I need an adjustable stop that also tells the controller when it has landed. It screws into an M8×1 thread through an 11 mm thick arm and is locked on top by a nut 3 mm high. Its striking face must be settable from 30.5 to 55.5 mm below the arm, and lands on hardened steel with 475 N.

A 4 mm sensing pin runs down its middle and stands out of the face. Near the top the pin carries a 7 mm clip and a 6 mm spring; clip, spring and a 3 mm closing bush take up 11 mm of length. The sensor sits against the top end, in a holder with an M10×1 thread that needs 8 mm. A fitter turns the screw with an ordinary spanner. We use 300 a year.

Landing on hardened steel calls for a hard face, while the threads should stay tough. 16MnCr5 gives both: only the striking end is case-hardened and ground, and the screw is nickel plated. Turning it from 10 mm hexagon bar leaves the spanner flats, 5 mm long, as they come.

The M8×1 part is 74 mm long: 55.5 mm of reach, 11 of arm and 3 of nut, with 4.5 mm left for the thread's run-out. Above the hexagon comes the 8 mm tail for the holder.

A 4.2 mm bore runs right through for the pin. It leaves about 22 mm² at the thread root, so 475 N gives roughly 21 MPa. The top is opened to 7.5 mm for 11 mm, which takes clip, spring and bush; its floor catches the clip. A 0.8 mm chamfer on the striking end keeps a knock from bruising the first thread.

The model, in FreeCAD:

```python
"""Long stop screw."""

import math
import FreeCAD as App
import Part
from FreeCAD import Vector

STOP_M8_LONG = (8, 74, 10, 5)
STOP_NOSE = 0.8
TAIL_D, TAIL_L = 10, 8
PIN_WAY_D = 4.2
SPRING_ROOM_D, SPRING_ROOM_L = 7.5, 11
UP = Vector(0, 0, 1)


def tan(degrees):
    return math.tan(math.radians(degrees))


def bore(part, top, d, depth, lead=0):
    part = part.cut(Part.makeCylinder(d / 2, depth, Vector(0, 0, top - depth)))
    if lead:
        part = part.cut(Part.makeCone(d / 2, d / 2 + lead, lead, Vector(0, 0, top - lead)))
    return part


def half_section(*points):
    """The outline of a turned piece, as (diameter, z)."""
    corners = [Vector(d / 2, 0, z) for d, z in points]
    return Part.Face(Part.makePolygon(corners + corners[:1]))


def hexagon(across, start, length, bevel=30):
    """A hexagon bar with its corners bevelled at both ends."""
    corners = across / math.cos(math.pi / 6)
    drop = (corners - across) / 2 * tan(bevel)
    points = [
        Vector(corners / 2 * math.cos(math.radians(60 * i)), corners / 2 * math.sin(math.radians(60 * i)), start)
        for i in range(6)
    ]
    bar = Part.Face(Part.makePolygon(points + points[:1])).extrude(UP * length)
    ends = half_section(
        (0, start),
        (across - 0.2, start),
        (corners + 0.2, start + drop + 0.2 * tan(bevel)),
        (corners + 0.2, start + length - drop - 0.2 * tan(bevel)),
        (across - 0.2, start + length),
        (0, start + length),
    )
    return bar.common(ends.revolve(Vector(0, 0, 0), UP, 360))


def break_edges(part, z, size):
    """Chamfer the rim of the end face at height z."""
    return part.makeChamfer(size, [e for e in part.Edges if abs(e.CenterOfMass.z - z) < 0.01])


def stop_length(size):
    return size[1] + size[3] + TAIL_L


size = STOP_M8_LONG

thread, length, across, head = size
shank = break_edges(Part.makeCylinder(thread / 2, length), 0, STOP_NOSE)
tail = Part.makeCylinder(TAIL_D / 2, TAIL_L, Vector(0, 0, length + head))
tail = break_edges(tail, stop_length(size), STOP_NOSE)
screw = shank.multiFuse([hexagon(across, length, head), tail]).removeSplitter()
screw = bore(screw, stop_length(size), PIN_WAY_D, stop_length(size))
screw = bore(screw, stop_length(size), SPRING_ROOM_D, SPRING_ROOM_L, 0.2)

result = screw.removeSplitter()
Part.show(result)
```
